- Closes the rear of a robot joint and cools its driver board. Heights are mm above the board's top face; x and y are from the axis.
- Housing: an opening of Ø57 with four diagonal lobes, 17.8 wide, out to Ø67 (corners R3.1, roots R2.2). Its ledge is at 1.8, its end at 6.2.
- Four M2 x 5 screws come in radially on the diagonals at 3.9; their tips reach 30.3 from the axis.
- Six hot transistors, 1 high, in a row 34 long at y = 17.6. A soft pad 34 x 5 x 1.5 lies on them, to be squeezed to 1.2.
- Two cable sockets, 13.6 wide and 5.2 high, face +x and -x; they are centred on y = 0 and reach from 17.2 to 27.2 from the axis. Plug bodies of 15 x 5.8 must enter, at heights from -0.3 to 5.5; for them the housing has a notch on each side, 16 wide, with its floor at -0.4.
- Other parts: up to 4 high at y < 14 inside Ø52, and up to 1.6 anywhere outside it. A lamp at (0, -24) must be seen.
- Knocks and dust; 1,500 a year.

Heat decides the material: the cover is the transistors' heat sink, so it is milled from 6061-T6 and not moulded in plastic.

It is 4.4 mm thick and fills the opening with 0.05 mm of play all round, flush with the housing's end. Over the transistors it stays solid. A pocket 0.4 deep keeps the pad in place, and its floor is 2.2 above the board: 1 of transistor and 1.2 of squeezed pad.

Below y = 14.3 the inside is hollowed to a 1.5 mm roof, which gives 4.7 mm of headroom. Over each socket a 15.4 wide channel runs out to the edge and rises to 5.6, so that the plug passes. Only 0.6 mm of roof remains there, the cover's weakest place.

The radial screws need depth at the edge, so the lobes keep the full 4.4 mm, with M2 threads 4 deep. A Ø1.5 hole shows the lamp. Left open, it would let dust onto the board, and so would the gaps at each socket, 0.9 mm at its sides and 0.4 above. Lacquer on the board would not save the motor behind it: dust would still fall through the 0.4 mm slit between the board's edge and the housing. So the ways in are closed instead. The hole is filled with clear epoxy before the cover is fitted. Once the cover is on, neutral-cure silicone, a paste that does not run down into the motor, fills the gaps round each socket, flush with its mouth, and the slit below it, flush with the notch's floor, so that the plug still enters. The housing also has two M1.6 threads beside each notch, for a plug retainer, and they break through above the board: any that is left without a screw gets a drop of the same silicone.

CAD program (CadQuery, mm):

```python
"""Rear cover, outside up. z = 0 is its inner face, 1.8 above the board's top.

A size named ..._Z is counted from the joint's front mounting face instead; the board's top is at 48.3 there.
"""

from math import cos, hypot, radians, sin, tan
import cadquery as cq

WIDTH = 60
CORNER_D = 72
REAR_Z = 54.5
LEAD_IN = 0.3
COVER_D, COVER_PLAY = 57, 0.1
COVER_SCREW_Z = 52.2
PITCH = {1.6: 0.35, 2: 0.4, 3: 0.5, 4: 0.7, 5: 0.8}
TAP_DRILL = {1.6: 1.25, 2: 1.6, 3: 2.5, 4: 3.3, 5: 4.2}
RUN_OUT = 3  # pitches of drilled hole under a thread
DRILL_POINT = 140
OUTPUT_FACE, INPUT_FACE = 9, 4
WASHER_T = 0.2
END_PLAY = 0.05  # at each side of a planet
RUNNING_GAP = 0.3
MAIN_W = 6
MAIN_Z = 2.5
SNAP_GROOVE_W = 0.9
SNAP_LAND = 0.6
MAIN_END_Z = MAIN_Z + MAIN_W
CARRIER_Z = MAIN_END_Z + SNAP_GROOVE_W + SNAP_LAND
OUTPUT_PLANET_Z = CARRIER_Z + WASHER_T + END_PLAY
BACK_PLATE_Z = OUTPUT_PLANET_Z + OUTPUT_FACE + END_PLAY + WASHER_T
PLATE_T = 2.5
FIRST_CARRIER_Z = BACK_PLATE_Z + PLATE_T + RUNNING_GAP
PIN_COLLAR_T = 0.5
INPUT_PLANET_Z = FIRST_CARRIER_Z + PLATE_T + PIN_COLLAR_T
RING_END_Z = INPUT_PLANET_Z + INPUT_FACE + 0.2
PARTITION_Z = RING_END_Z + 0.2
FLOOR_Z = PARTITION_Z + 1.5
STACK = 9
END_TURN = 1.6
STATOR_Z = FLOOR_Z + 0.5 + END_TURN
HUB_WEB_Z = STATOR_Z + STACK + END_TURN + 0.4
HUB_END_Z = HUB_WEB_Z + 1.2
ENCODER_T = 0.9
ENCODER_GAP = 0.7
BOARD_T = 1.2
BOARD_Z = HUB_END_Z + ENCODER_GAP + ENCODER_T
BOARD_TOP_Z = BOARD_Z + BOARD_T
LOBE_W, LOBE_D, LOBE_R, LOBE_ROOT_R = 17.8, 67, 3.1, 2.2  # corner pockets for the ears of board and cover
SOCKET_H = 5.2
FET_W = 5
FET_T = 1
FET_PITCH = 5.8
FET_Y = 17.6
PAD_SQUEEZED = 1.2
PAD_W = 5
PAD_R = 2.1
PAD_RECESS = 0.4
COVER_Z = BOARD_TOP_Z + FET_T + PAD_SQUEEZED - PAD_RECESS
COVER_ROOF, COVER_ROOM_D, COVER_ROOM_Y, COVER_ROOM_R = 1.5, 54, 14.3, 2.2
COVER_THREAD_DEPTH = 4
SOCKET_ROOM_W, SOCKET_ROOM_X, SOCKET_ROOM_Z = 15.4, 13, BOARD_TOP_Z + SOCKET_H + 0.4  # passes a plug body of 15 x 5.8
LAMP_AT, LAMP_HOLE_D = (0, -24), 1.5
CORNER_ANGLES = (45, 135, 225, 315)


def polar(r, angle):
    """The point r out along a ray."""
    return r * cos(radians(angle)), r * sin(radians(angle))


def radial(r, angle, z):
    """A plane r from the axis whose holes run toward the axis."""
    return cq.Plane(origin=(*polar(r, angle), z), xDir=(0, 0, 1), normal=(*polar(1, angle), 0))


def off_axis(edge):
    """The distance of an upright edge from the axis."""
    return hypot(edge.Center().x, edge.Center().y)


def tapped(size, depth):
    """A blind thread at its major diameter over its tap drill, to subtract."""
    core, bottom = TAP_DRILL[size], depth + RUN_OUT * PITCH[size]
    point = core / 2 / tan(radians(DRILL_POINT / 2))
    corners = [(0, 0), (size, 0), (size, -depth), (core, -depth), (core, -bottom), (0, -bottom - point)]
    return (
        cq.Workplane("XZ")
        .polyline([(d / 2, z) for d, z in corners])
        .close()
        .revolve(360, (0, 0), (0, 1))
    )


def lobed(d, height, inset=0.0):
    """A cylinder with four corner lobes: the housing's rear cavity, and what lies in it."""
    bar = cq.Workplane("XY").box(CORNER_D, LOBE_W - 2 * inset, height, centered=(True, True, False))
    first, second = [bar.rotate((0, 0, 0), (0, 0, 1), angle) for angle in CORNER_ANGLES[:2]]
    return (
        first.union(second)
        .intersect(cq.Workplane("XY").circle(LOBE_D / 2 - inset).extrude(height))
        .edges("|Z")
        .filter(lambda e: off_axis(e) > d / 2)
        .fillet(LOBE_R - inset)
        .union(cq.Workplane("XY").circle(d / 2).extrude(height))
        .edges("|Z")
        .filter(lambda e: abs(off_axis(e) - d / 2) < 0.01 and abs(e.Center().y) > 0.01)
        .fillet(LOBE_ROOT_R + inset)
    )


def cover_room(depth):
    """The hollow over the board's parts; the land beside it lies on the gap pad."""
    land = (
        cq.Workplane("XY")
        .box(WIDTH, WIDTH, depth, centered=(True, False, False))
        .translate((0, COVER_ROOM_Y, 0))
    )
    return (
        cq.Workplane("XY")
        .circle(COVER_ROOM_D / 2)
        .extrude(depth)
        .cut(land)
        .edges("|Z")
        .edges(">Y")
        .fillet(COVER_ROOM_R)
    )


def socket_room(depth):
    return (
        cq.Workplane("XY")
        .box(WIDTH / 2, SOCKET_ROOM_W, depth, centered=(False, True, False))
        .edges("|Z")
        .fillet(COVER_ROOM_R)
        .translate((SOCKET_ROOM_X, 0, 0))
    )


def pad_room(depth, play=0.0):
    return (
        cq.Workplane("XY")
        .box(5 * FET_PITCH + FET_W + 2 * play, PAD_W + 2 * play, depth, centered=(True, True, False))
        .edges("|Z")
        .fillet(PAD_R + play)
        .translate((0, FET_Y, 0))
    )


height = REAR_Z - COVER_Z
socket = socket_room(SOCKET_ROOM_Z - COVER_Z)
cover = (
    lobed(COVER_D - COVER_PLAY, height, COVER_PLAY / 2)
    .faces("<Z")
    .edges()
    .chamfer(LEAD_IN)
    .cut(cover_room(height - COVER_ROOF))
    .cut(socket)  # silicone fills the gaps round the sockets once the cover is on
    .cut(socket.rotate((0, 0, 0), (0, 0, 1), 180))
    .cut(pad_room(PAD_RECESS, 0.1))
    .faces(">Z")
    .workplane(origin=(0, 0, 0))
    .pushPoints([LAMP_AT])
    .hole(LAMP_HOLE_D)  # filled with clear epoxy
)
thread = tapped(2, COVER_THREAD_DEPTH).val()
for angle in CORNER_ANGLES:
    cover = cover.cut(thread.moved(cq.Location(radial(LOBE_D / 2, angle, COVER_SCREW_Z - COVER_Z))))

result = cover
```
